The bonnet of a mower shuts onto a catch on the frame. Design the fixed catch, 300 a year.

The only thing to fix it to is a cross tube, 28.575 mm in diameter. Its axis is the datum, with distances rearward and upward. When shut, the latch's hook has its catching face between (98, 126) and (106, 132), on the machine's mid-plane. The face slopes up rearward at 37.5 degrees, and the hook is 16 mm wide. The hook's stem stands in front of the face.

The bonnet swings down about a hinge at (596, 281). The hook must then be pushed about 10 mm forward along the slope, against 15 N, and snap back under your catch. The latch's housing comes down to 20 mm above the catching face.

A gas spring lifts the shut bonnet with some 50 N at the hook. Allow 300 N for someone heaving at it.

A single flat plate can reach from the tube to the hook and carry both ramp and lip on its edge. It is laser cut from 4.76 mm S235, welded to the tube and powder coated with the frame.

The upper end has a ramp at 45 degrees to the hook's face, which drives the hook forward as the bonnet comes down. Under it is a lip whose underside lies parallel to the hook's face, 0.1 mm above it. Hook and lip overlap by 9.5 mm. The top stands 14 mm above the catching face, so it passes 6 mm below the latch housing.

The arm is about 21 mm wide. At 300 N the lever to the tube is 159 mm, so 48 N m on a modulus of 350 mm³ gives about 140 MPa. The root is cut to the tube's radius, which gives the weld a close seat.

CAD program (build123d, mm):

```python
"""Striker, drawn from the machine's origin: y runs rearward, z up, and x = 0 is the mid-plane.

The cross tube's axis, the brief's datum, lies at y = 646.7, z = 548.8.
"""

import math
from build123d import *

PLATE = 4.76
QUARTER = 6.35
SILL_Z = 400
DECK_Z = 630
CAGE_D = 28.575
CAGE_BEND = 60
RAIL = [(636, SILL_Z + QUARTER), (636, 556), (1330, 836), (1820, 760), (1820, DECK_Z + QUARTER)]
RAKE = math.degrees(math.atan2(RAIL[2][1] - RAIL[1][1], RAIL[2][0] - RAIL[1][0]))
FALL = math.degrees(math.atan2(RAIL[3][1] - RAIL[2][1], RAIL[3][0] - RAIL[2][0]))
FRONT_RUN, REAR_RUN = (Pos(0, *RAIL[2]) * Rot(angle, 0, 0) for angle in (RAKE, FALL))  # y runs along the rail from its apex
HINGE_TUBE_AT = -70
BONNET = Pos((FRONT_RUN * Pos(0, HINGE_TUBE_AT, 0)).position) * Rot(10.5, 0, 0) * Pos(0, -18, CAGE_D / 2 + PLATE)  # origin under the hinge line
BONNET_L = 495
SNOUT = BONNET * Pos(0, -BONNET_L, 0) * Rot(27, 0, 0)
LATCH = SNOUT * Pos(0, -84, 0)


def spot(frame, *point):
    """A point of a frame, in the coordinates that the frame stands in."""
    return tuple((frame * Pos(*point)).position)


def polar(radius, angle, centre=(0, 0)):
    return centre[0] + radius * math.cos(math.radians(angle)), centre[1] + radius * math.sin(math.radians(angle))


def outline(corners):
    """A flat face from corners (x, y) or (x, y, radius)."""
    face = Face(Wire.make_polygon([c[:2] for c in corners]))
    for x, y, radius in (c for c in corners if len(c) > 2 and c[2]):
        face = face.fillet_2d(radius, [face.vertices().sort_by_distance((x, y, 0))[0]])
    return face if face.normal_at().Z > 0 else -face


def holes(points, d):
    with Locations(*points):
        Circle(d / 2, mode=Mode.SUBTRACT)


def front_tube_place():
    """The front tube sits at the middle of the rails' first bend."""
    half = (90 - RAKE) / 2
    return Pos(0, *RAIL[1]) * Rot(-half, 0, 0) * Pos(0, CAGE_BEND / math.cos(math.radians(half)) - CAGE_BEND + 0.5, 0)


with BuildPart() as striker:
    with BuildSketch(Plane.YZ):
        root = spot(front_tube_place(), 0, 0, 0)[1:]
        hook = [spot(LATCH, 0, y, z)[1:] for y, z in ((72, -84), (72, -26), (50, -26), (37.5, -38.4), (37.5, -39.9), (52, -39.9), (52, -62))]
        add(outline([polar(12, -20, root), (*hook[0], 10), (*hook[1], 8), (*hook[2], 5), *hook[3:6], (*hook[6], 4), polar(12, 100, root)]))  # a ramp leads to the lip
        holes([root], CAGE_D)
    extrude(amount=PLATE / 2, both=True)

result = striker.part
```
